A lifting arm's travel is ended by a 20 mm rod that slides through a swinging guide block; this is the block. It hangs between two 20 mm thick brackets 99 mm apart on shoulder screws with M16 threads 22 mm long, one from each side on a common axis. The rod crosses that axis at right angles, midway between the brackets, in a plastic bush 23 mm outside and 30 mm long. Rubber-like buffers on the rod, 40 mm across, strike the block from above and below with up to 25 kN. It swings about 13° as the arm moves. The yearly number is 150.

A block with three holes is quickest from sawn square bar. The 50 mm side gives the 40 mm buffers a full flat face. At 97 mm long the block has 1 mm of play at each bracket, so it swings freely.

When a buffer strikes, the block is a beam held at its ends. Half of 25 kN acts about 60 mm from the middle, which makes 0.74 kN m. The rod's hole leaves 27 mm of width there, and the stress is 66 MPa, easy for S355.

The cross hole is reamed to 23 mm for the bush. The end threads are M16, 25 mm deep, so the shoulder screws seat on the block before they bottom. Their drill points stop nearly 4 mm short of the bush's hole, which keeps the bush fully backed.

CAD program (OpenSCAD, mm):

```openscad
// Limiter guide, drawn standing on end: the screws' axis is z, the rod runs along y, and they cross at the origin.

$fn = 96;

PITCH = 2;    // M16
CORE = 14;    // M16
GUIDE_SIDE = 50;
GUIDE_L = 97;
GUIDE_BUSH_OD = 23;
eps = 0.01;

// The room of a blind hole below z = 0, ending in the drill's point.
module drilling(d, depth, core, core_depth) {
    rotate_extrude()
        polygon([
            [0, eps],
            [d / 2, eps],
            [d / 2, -depth],
            [core / 2, -depth],
            [core / 2, -core_depth],
            [0, -core_depth - core / 2 / tan(59)]
        ]);
}

// A blind tapped hole, drilled two pitches deeper than its thread.
module tapped(d, depth) {
    drilling(d, depth, CORE, depth + round(2 * PITCH + 0.4));
}

difference() {
    cube([GUIDE_SIDE, GUIDE_SIDE, GUIDE_L], center = true);

    for (turn = [0, 180])
        rotate([turn, 0, 0])
            translate([0, 0, GUIDE_L / 2])
                tapped(16, 25);

    rotate([90, 0, 0])
        cylinder(d = GUIDE_BUSH_OD, h = GUIDE_SIDE + 2 * eps, center = true);
}
```
